This piece holds a 12 mm steel ball under one end of a robot's base plate, so the ball can roll any way. Take the ball's centre, with the robot level, as datum. The plate's underside is 7.9 mm above it and the floor 6.5 mm below, so the ball hangs 0.5 mm clear. From there it must be able to rise 0.4 mm to a firm seat, which lets the robot rock over floor joints.

The plate is 1.6 mm thick, with 2.2 mm holes 8.25 mm to the left and right of the datum, and its rim is 9.3 mm away. Nothing but the ball may hang lower than 4 mm below the datum. The ball must stay in when the robot is picked up. At worst it carries 3.6 N, indoors. 10,000 a year.

The ball should snap in, stay in and roll freely, which points to acetal: it is springy and slides well on steel. At this quantity it is injection moulded.

The cup is 15.6 mm across, with 0.15 mm of play round the ball. Two lips stand 0.35 mm inside the ball's radius and carry it 0.08 mm below the datum, which leaves 0.42 mm to the floor and misses the 0.5 mm in the brief. Their top edges, now 2.1 mm below the datum, must be raised to 2.02 mm below it (the last figure of LIP_CREST_Z), which brings up the ball by the missing 0.08 mm. Two slits, 4.6 mm wide at the top, let the jaws open as it passes; I expect about 26 N, to be tested. The cup ends 3.7 mm below the datum, inside the limit.

A spherical seat in the floor stops the ball 0.4 mm above the datum, a rise of 0.48 mm from the lips. It is about 4.3 mm across, so 3.6 N presses with only 0.25 MPa. Windows through the floor let the mould form the tops of the lips without slides, and the plate covers them.

The lugs have 1.6 mm pilot holes, 7 mm deep. A 2 × 8 thread-forming screw gets about 4.5 mm of full thread there.

CAD program (FreeCAD, mm):

```python
"""Caster housing."""

import math

import FreeCAD as App
import Part
from FreeCAD import Vector

DRAFT = 1
LIGHT_DRAFT = 0.75
TYRE_D = 42
MOTOR_H = 10
HOLE_LEAD = 0.3  # at the mouths of the pilot holes
CASTER_PITCH = 16.5
BALL_D, BALL_PLAY = 12, 0.15
BALL_CLEAR, BALL_LIFT = 0.5, 0.4
CUP_D, CUP_MOUTH, CUP_EDGE_R = 15.6, -3.7, 0.6
CUP_FLOOR_T, SEAT_D, SEAT_H = 1.3, 4.4, 0.6
CUP_SLIT_W, CUP_SLIT_TOP, CUP_SLIT_R = 4.6, 4.5, 0.6
LIP_BARB, LIP_W, LIP_CREST_Z, LIP_ROOT_Z = 0.35, 4.4, (-2.4, -2.1), -0.7
WINDOW_X, WINDOW_RELIEF, SHUT_OFF = 3.6, 0.05, 3  # the lips are moulded through these windows
LUG_W, LUG_H, LUG_END_R, LUG_ROOT_R, PILOT_D, PILOT_L = 4.8, 8, 1.8, 0.5, 1.6, 7
PLATE_T = 1.6
AXLE_Z = TYRE_D / 2
PLATE_TOP = AXLE_Z - MOTOR_H / 2
PLATE_Z = PLATE_TOP - PLATE_T
BALL_Z = BALL_CLEAR + BALL_D / 2
CUP_TOP = PLATE_Z - BALL_Z
ORIGIN, UP, DOWN = Vector(0, 0, 0), Vector(0, 0, 1), Vector(0, 0, -1)


def tan(degrees):
    return math.tan(math.radians(degrees))


def cup_bore(z):
    return BALL_D / 2 + BALL_PLAY - z * tan(LIGHT_DRAFT)


def polygon_face(*points):
    return Part.Face(Part.makePolygon([*points, points[0]]))


def slot_wire(r, z):
    x = CASTER_PITCH / 2
    a, b, c, d = Vector(-x, -r, z), Vector(x, -r, z), Vector(x, r, z), Vector(-x, r, z)
    return Part.Wire([
        Part.LineSegment(a, b).toShape(),
        Part.Arc(b, Vector(x + r, 0, z), c).toShape(),
        Part.LineSegment(c, d).toShape(),
        Part.Arc(d, Vector(-x - r, 0, z), a).toShape(),
    ])


def lip_wedge():
    """The slice of the cup in which its two lips and their windows lie."""
    x, low = -CUP_D / 2, LIP_W / 2
    high = low + (CUP_TOP - CUP_MOUTH) * tan(SHUT_OFF)
    return polygon_face(
        Vector(x, -low, CUP_MOUTH),
        Vector(x, low, CUP_MOUTH),
        Vector(x, high, CUP_TOP),
        Vector(x, -high, CUP_TOP),
    ).extrude(Vector(CUP_D, 0, 0))


def lip_windows():
    """The room above each lip, open through the cup's floor."""
    crest, root = BALL_D / 2 - LIP_BARB, cup_bore(LIP_ROOT_Z) + WINDOW_RELIEF
    ring = polygon_face(
        Vector(0, crest, LIP_CREST_Z[1]),
        Vector(0, root, LIP_ROOT_Z),
        Vector(0, root + (CUP_TOP - LIP_ROOT_Z) * tan(LIGHT_DRAFT), CUP_TOP),
        Vector(0, WINDOW_X, CUP_TOP),
    ).revolve(ORIGIN, UP, 360)
    return ring.common(lip_wedge())


floor, crest, slit_l = CUP_TOP - CUP_FLOOR_T, BALL_D / 2 - LIP_BARB, CUP_SLIT_TOP - CUP_MOUTH
wedge, windows = lip_wedge(), lip_windows()

cup_h = CUP_TOP - CUP_MOUTH
housing = Part.makeCone(CUP_D / 2 - cup_h * tan(DRAFT), CUP_D / 2, cup_h, Vector(0, 0, CUP_MOUTH))
housing = housing.rotated(ORIGIN, UP, 90)
housing = housing.makeFillet(CUP_EDGE_R, [e for e in housing.Edges if e.CenterOfMass.z < CUP_MOUTH + 0.01])

lug_bottom = CUP_TOP - LUG_H
lugs = Part.makeLoft([slot_wire(LUG_W / 2, CUP_TOP), slot_wire(LUG_W / 2 - LUG_H * tan(DRAFT), lug_bottom)], True, True)
lugs = lugs.makeFillet(LUG_END_R, [e for e in lugs.Edges if e.CenterOfMass.z < lug_bottom + 0.01])
housing = housing.fuse(lugs).removeSplitter()

# The edges where the lugs meet the cup's wall
lug_roots = [
    e for e in housing.Edges
    if e.CenterOfMass.z < CUP_TOP - 0.01
    and all(v.Z > lug_bottom - 0.01 and math.hypot(v.X, v.Y) < CUP_D / 2 + 0.01 for v in e.Vertexes)
]
housing = housing.makeFillet(LUG_ROOT_R, lug_roots)

# The bore, and in its floor the seat that the ball bears on
bore = polygon_face(
    Vector(0, 0, CUP_MOUTH),
    Vector(cup_bore(CUP_MOUTH), 0, CUP_MOUTH),
    Vector(cup_bore(floor), 0, floor),
    Vector(SEAT_D / 2 + SEAT_H, 0, floor),
    Vector(SEAT_D / 2, 0, floor - SEAT_H),
    Vector(0, 0, floor - SEAT_H),
).revolve(ORIGIN, UP, 360)
bore = bore.makeFillet(
    CUP_EDGE_R,
    [e for e in bore.Edges if isinstance(e.Curve, Part.Circle) and e.CenterOfMass.z > floor - 0.01],
)
housing = housing.cut(bore).cut(Part.makeSphere(BALL_D / 2, Vector(0, 0, BALL_LIFT)))

# Two lips that keep the ball, with a lead-in
back = cup_bore(CUP_MOUTH) + WINDOW_RELIEF
lips = polygon_face(
    Vector(0, back, CUP_MOUTH + WINDOW_RELIEF),
    Vector(0, back, LIP_ROOT_Z),
    Vector(0, crest, LIP_ROOT_Z),
    Vector(0, crest, LIP_CREST_Z[0]),
).revolve(ORIGIN, UP, 360).common(wedge)
housing = housing.fuse(lips).removeSplitter().cut(windows)

# Slits that let the jaws spring
top_x = CUP_SLIT_W / 2
mouth_x = top_x + slit_l * tan(DRAFT)
slit = polygon_face(
    Vector(-mouth_x, -CUP_D / 2, CUP_MOUTH),
    Vector(mouth_x, -CUP_D / 2, CUP_MOUTH),
    Vector(top_x, -CUP_D / 2, CUP_SLIT_TOP),
    Vector(-top_x, -CUP_D / 2, CUP_SLIT_TOP),
).extrude(Vector(0, CUP_D, 0))
slit = slit.makeFillet(
    CUP_SLIT_R,
    [e for e in slit.Edges if e.CenterOfMass.z > CUP_SLIT_TOP - 0.01 and abs(e.CenterOfMass.x) > top_x - 0.01],
)
housing = housing.cut(slit)

for x in (-CASTER_PITCH / 2, CASTER_PITCH / 2):
    mouth = Vector(x, 0, CUP_TOP)
    housing = housing.cut(Part.makeCylinder(PILOT_D / 2, PILOT_L, mouth, DOWN))
    housing = housing.cut(Part.makeCone(PILOT_D / 2 + HOLE_LEAD, PILOT_D / 2, HOLE_LEAD, mouth, DOWN))

result = housing.removeSplitter()
Part.show(result)
```
